This link joins the hip drive of a powered leg brace to the sliding tongue above the knee; we need 120 a year, for use outdoors, and each takes 123 N m about the hip axis. Measured from that axis and the drive's output face, it mates with a hub that has an 80 mm pilot standing outward, its inner end 0.15 mm outside that face so that the screws pinch the bearing, and a 42 mm boss reaching 5 mm inward, a bearing ring to be clamped 2.5 mm out, ten M4 screws and a 4 mm dowel on a 72 mm circle, a cap 86 mm across and 1 mm thick that lies flush over the screw heads, and a fixed 6 mm stop pin at 53 mm radius that reaches 5 mm inward through 135° of swing plus 2° at each end and stands opposite the tongue at mid-swing, while a fixed drum of 62 mm radius stands 0.5 mm outside the face. The tongue is 40 × 12 mm, lies from 2 mm inside to 10 mm outside the face, ends 120 to 240 mm below the axis, and is held by two M6 screws 40 mm apart with an 8 mm shoulder screw between; a thigh band bolts on 200 mm down with four M4 at 48 × 54 mm, and a cover by M3 side screws at 115 and 275 mm.

The part is a disc that runs on into a channel, milled in one piece from 7075-T6, because a joint between them would sit where the moment is highest.

- **Disc:** 124 mm across and 7 mm thick. A raised ring takes the hub's pilot and clamps the bearing. The dowel stands in a radial slot, so it doesn't fight the pilot. The stop groove is 5.5 mm deep, with recesses at its ends for rubber pads.
- **Channel:** 40.08 mm wide between 8 mm walls, which also hold the band's and the cover's threads. Two walls 17 mm high, 48 mm apart, see about 22 MPa at 123 N m, clear of their threaded holes.
- **Change of section:** the walls can only start outside the drum. There the plate is 2.5 mm thicker, and each step runs out in a 10 mm radius.
- **Mass:** the 5 mm floor is pocketed to 2 mm, but stays full under the clamp screws.
- **Length:** 304 mm keeps 64 mm of tongue inside at the longest setting.

The part in build123d (millimetres):

```python
"""Thigh link."""

from math import cos, degrees, radians, sin
from build123d import *

THIGH = 376
HIP_RANGE = (-25, 110)
PITCH = {3: 0.5, 4: 0.7, 5: 0.8, 6: 1, 10: 1.5}
CORE = {3: 2.5, 4: 3.3, 5: 4.2, 6: 5, 10: 8.5}
CLEAR = {3: 3.4, 4: 4.5, 5: 5.5, 6: 6.6}
SINK = {3: 6.72, 6: 13.44}  # heads of ISO 10642
FIT = 0.01  # play: the hub's pilot is this much under its bore, and the dowel's slot is twice this wider than the dowel
HIP_D = 124
BEYOND = 130  # cuts of this size run clear of a drum
BEARING_BORE = 80
BEARING_Z = 2.5
LAND_D = 83.5
LINK_SCREWS = (72, 10, 0)
DOWEL_AT = (0, -36)
DOWEL_D = 4
DOWEL_SLOT = 1
HUB_BOSS_D = 42
STOP_R = 53
STOP_PIN_D = 6
STOP_GROOVE_W = 6.4
STOP_GROOVE_Z = -5.5
RUN_OUT = 2  # the pin meets the metal of the groove's end this many degrees past the controller's limit: 155 MPa at peak torque
STOP_PAD_L = 7
STOP_PAD_SQUEEZE = 1.4
STOP_RECESS_W = 2.6
LINK_T, CHANNEL_FLOOR, CHANNEL_TOP, CHANNEL_WALL, CHANNEL_PLAY = 7, -2, 10, 8, 0.04
ARM_BLEND, CHANNEL_START, POCKET_R = 20, 76, 6.5
RISE_T, RISE_SPAN, RISE_R = 2.5, (45, 93), 10  # the link is thicker where its walls begin, and every step runs out in this radius
LINK_BORE_D, LINK_BORE_Z, LINK_CAP_D, LINK_CAP_T = 8, -3.5, 86, 1  # counterbores of the link screws, and the cap that lies flush over them
TONGUE_T = CHANNEL_TOP - CHANNEL_FLOOR
CLAMP_PITCH, CLAMP_FROM_END, CUFF_SCREW_PITCH, CUFF_THREAD, COVER_SCREW_Z = 40, 11, 54, 9, 3  # slide and cuff screws
INDEX_D = 8
FLOOR_T, FLOOR_LEDGE, FLOOR_POCKET_START, FLOOR_LAND = 2, 4, 104, 14  # the channel's floor is pocketed between two ledges
THIGH_LINK = dict(disc=HIP_D, length=304, tongue=40, travel=HIP_RANGE, cuff=200, cover_screws=(115, 275))
COVER_GAP = 0.2
UP = (Align.CENTER, Align.CENTER, Align.MIN)
DOWN = (Align.CENTER, Align.CENTER, Align.MAX)


def polar(r, angle):
    return r * cos(radians(angle)), r * sin(radians(angle))


def circle_of(d, count, first=0):
    """Points on a bolt circle; count may be a list of angles."""
    angles = [first + 360 * k / count for k in range(count)] if isinstance(count, int) else count
    return [polar(d / 2, a) for a in angles]


def post(d, z0, z1, points=((0, 0),), mode=Mode.ADD):
    with Locations(*[(x, y, z0) for x, y in points]):
        Cylinder(d / 2, z1 - z0, align=UP, mode=mode)


def bore(d, z0, z1, points=((0, 0),)):
    post(d, z0, z1, points, Mode.SUBTRACT)


def facing(at, way):
    """A place whose z points the given way."""
    return Plane(origin=at, z_dir=way).location


def holes(places, *steps):
    """Stepped holes that run down -z from each place; a step is (diameter, depth)."""
    with Locations(*places):
        for d, depth in steps:
            Cylinder(d / 2, depth, align=DOWN, mode=Mode.SUBTRACT)


def blind(places, d, depth, drill, drilled):
    """A tapped or reamed hole, with the drilled hole and its point below."""
    holes(places, (d, depth), (drill, drilled))
    with Locations(*[p * Pos(0, 0, -drilled) for p in places]):
        Cone(0, drill / 2, 0.3 * drill, align=DOWN, mode=Mode.SUBTRACT)


def tapped(places, d, depth):
    blind(places, d, depth, CORE[d], depth + 3 * PITCH[d])


def countersunk(places, depth, d=6):
    holes(places, (CLEAR[d], depth))
    with Locations(*places):
        Cone(CLEAR[d] / 2, SINK[d] / 2, (SINK[d] - CLEAR[d]) / 2, align=DOWN, mode=Mode.SUBTRACT)


def from_below(points, z):
    return [Pos(x, y, z) * Rot(180, 0, 0) for x, y in points]


def corners(sketch, test):
    return [v for v in sketch.vertices() if test(v)]


def clamp_screws(link):
    """How far down the link the two screws of its slide stand."""
    return link["length"] - CLAMP_FROM_END - CLAMP_PITCH, link["length"] - CLAMP_FROM_END


def slot(ends, width, x=0):
    with BuildSketch() as outline:
        with Locations((x, sum(ends) / 2)):
            SlotCenterToCenter(ends[1] - ends[0], width, rotation=90)
    return outline.sketch


def index_screw(link):
    """How far down the link it stands: midway between the clamp screws."""
    return sum(clamp_screws(link)) / 2


def link_half(link):
    return link["tongue"] / 2 + CHANNEL_WALL


def cuff_screws(link):
    x = link_half(link) - CHANNEL_WALL / 2
    return [(side * x, -link["cuff"] + up * CUFF_SCREW_PITCH / 2) for side in (-1, 1) for up in (-1, 1)]


def cover_screws(link, x):
    return [facing((side * x, -y, COVER_SCREW_Z), (side, 0, 0)) for side in (-1, 1) for y in link["cover_screws"]]


def stop_ends(travel):
    """Where the pin's centre stands when it meets each end of its groove; y points on into the end."""
    return [Rot(0, 0, k * ((travel[1] - travel[0]) / 2 + RUN_OUT)) * Pos(0, STOP_R) * Rot(0, 0, k * 90) for k in (-1, 1)]


def stop_groove(link):
    """The stop pin runs in this groove."""
    low, high = link["travel"]
    half = (high - low) / 2 + RUN_OUT - degrees((STOP_GROOVE_W - STOP_PIN_D) / 2 / STOP_R)
    with BuildSketch() as groove:
        SlotArc(CenterArc((0, 0), STOP_R, 90 - half, 2 * half), STOP_GROOVE_W)
    return groove.sketch


PAD_NOSE = STOP_PIN_D / 2 - STOP_PAD_SQUEEZE


def pad_recesses(link):
    return [end * slot((0, PAD_NOSE + STOP_PAD_L - STOP_RECESS_W / 2), STOP_RECESS_W) for end in stop_ends(link["travel"])]


def floor_pocket(link):
    with BuildSketch() as pocket:
        with Locations((0, -FLOOR_POCKET_START)):
            RectangleRounded(link["tongue"] - 2 * FLOOR_LEDGE, clamp_screws(link)[0] - FLOOR_LAND - FLOOR_POCKET_START, POCKET_R, align=(Align.CENTER, Align.MAX))
    return pocket.sketch


def run_out(toe, z, along, up):
    """What is taken away beyond the face at z, from toe on along y; it ends in a radius."""
    reach = 2 * THIGH
    with BuildPart() as room:
        with BuildSketch(Plane.YZ):
            with Locations((along * (reach / 2 - RISE_R) - toe, z + up * 2 * RISE_R)):
                RectangleRounded(reach, 4 * RISE_R, RISE_R)
        extrude(amount=BEYOND, both=True)
    return room.part


def dowel_slot():
    x, y = DOWEL_AT
    return slot((y - DOWEL_SLOT / 2, y + DOWEL_SLOT / 2), DOWEL_D + 2 * FIT, x)


def ring(od, inside, z0, z1):
    with BuildPart() as part:
        post(od, z0, z1)
        if inside:
            bore(inside, z0, z1)
    return part.part


link = THIGH_LINK

half, length = link_half(link), link["length"]
with BuildPart() as part:
    with BuildSketch(Plane.XY.offset(-LINK_T - RISE_T)) as plan:
        Circle(link["disc"] / 2)
        Rectangle(2 * half, length, align=(Align.CENTER, Align.MAX))
        fillet(corners(plan, lambda v: -BEYOND < v.Y < -10), ARM_BLEND)
    extrude(amount=RISE_T + LINK_T + CHANNEL_TOP)
    add([run_out(link["disc"] / 2, 0, 1, 1), run_out(RISE_SPAN[0], -LINK_T, 1, -1), run_out(RISE_SPAN[1], -LINK_T, -1, -1)], mode=Mode.SUBTRACT)
    with BuildSketch(Plane.XY.offset(CHANNEL_FLOOR)):
        with Locations((0, -CHANNEL_START)):
            RectangleRounded(link["tongue"] + 2 * CHANNEL_PLAY, length, POCKET_R, align=(Align.CENTER, Align.MAX))
    extrude(amount=TONGUE_T, mode=Mode.SUBTRACT)
    add(ring(LAND_D, BEARING_BORE, 0, BEARING_Z))  # takes the hub's pilot, and clamps the bearing's inner ring
    for hollow in (stop_groove(link), *pad_recesses(link)):
        extrude(hollow, amount=-STOP_GROOVE_Z, dir=(0, 0, -1), mode=Mode.SUBTRACT)
    extrude(Pos(0, 0, FLOOR_T - LINK_T) * floor_pocket(link), amount=LINK_T, mode=Mode.SUBTRACT)
    holes(from_below([(0, 0)], -LINK_T), (LINK_CAP_D + 2 * COVER_GAP, LINK_CAP_T), (HUB_BOSS_D + 2, LINK_T))
    holes(from_below(circle_of(*LINK_SCREWS), -LINK_T), (LINK_BORE_D, LINK_T + LINK_BORE_Z), (CLEAR[4], LINK_T))
    extrude(dowel_slot(), amount=LINK_T, dir=(0, 0, -1), mode=Mode.SUBTRACT)
    countersunk(from_below([(0, -y) for y in clamp_screws(link)], -LINK_T), LINK_T + CHANNEL_FLOOR)
    bore(INDEX_D, -LINK_T, CHANNEL_FLOOR, [(0, -index_screw(link))])
    tapped(from_below(cuff_screws(link), -LINK_T), 4, CUFF_THREAD)
    holes(cover_screws(link, half), (3, CHANNEL_WALL))

result = part.part
```
